The lid of a touch panel's housing is held by four screws. This part gives each screw its thread.

The housing is a box of 1.5 mm painted steel, open at the front and without a rim. From the middle of its mouth:

- the M6 screws stand at 102 mm to either side and 114 mm up and down;
- the inner faces of the top and bottom walls are at 123.5 mm up and down;
- the touch panel's body, behind the lid, reaches 88 mm up and 54 mm down.

The lid is 3 mm thick and lies on the mouth. The screws reach 9 mm behind it. They are undone for service. A user may lean on a corner of the lid with 100 N.

The housing hangs in dry laboratory air. 1200 of these parts are needed a year.

Sheet 1.5 mm thick holds only one and a half turns of an M6 thread, and the box has no rim to put it in. So each screw gets a small block of its own: S235 plate, 6 mm thick, which holds six turns. It is laser cut, tapped through, welded into the box and painted with it, with the thread plugged to keep the paint out.

The plate is 24 x 19 mm with the thread in its middle. Half of 19 mm is exactly the 9.5 mm from screw to wall, so the long edge meets the wall and can be welded along its 24 mm. The other edge ends 104.5 mm from the box's middle, well clear of the touch panel.

Its front face lies flush with the mouth, so the lid is clamped straight onto it and does not bend. A push of 100 N at the screw gives 100 x 9.5 / 144 = 7 MPa in the plate at the wall. The wall itself is the weaker: if only 24 mm of its 1.5 mm sheet took this bending, it would bear 100 x 9.5 / 9 = 106 MPa. Soft sheet steel yields at 140 MPa or more, so it holds.

The part in FreeCAD (millimetres):

```python
"""Panel tab. The origin is on the screw's axis, in the front face; z points out of the box."""

import FreeCAD as App
import Part
from FreeCAD import Vector

HMI_H = 250
HMI_SCREWS = [(x, y) for x in (-102, 102) for y in (-114, 114)]
HMI_TAB_T = 6
CAB_T = 1.5

width = 24
height = HMI_H - 2 * CAB_T - 2 * HMI_SCREWS[1][1]

part = Part.makeBox(width, height, HMI_TAB_T, Vector(-width / 2, -height / 2, -HMI_TAB_T))
corners = [e for e in part.Edges if e.BoundBox.ZLength > HMI_TAB_T / 2]
part = part.makeFillet(1, corners)
part = part.cut(Part.makeCylinder(6 / 2, HMI_TAB_T, Vector(0, 0, -HMI_TAB_T)))

result = part
Part.show(result)
```
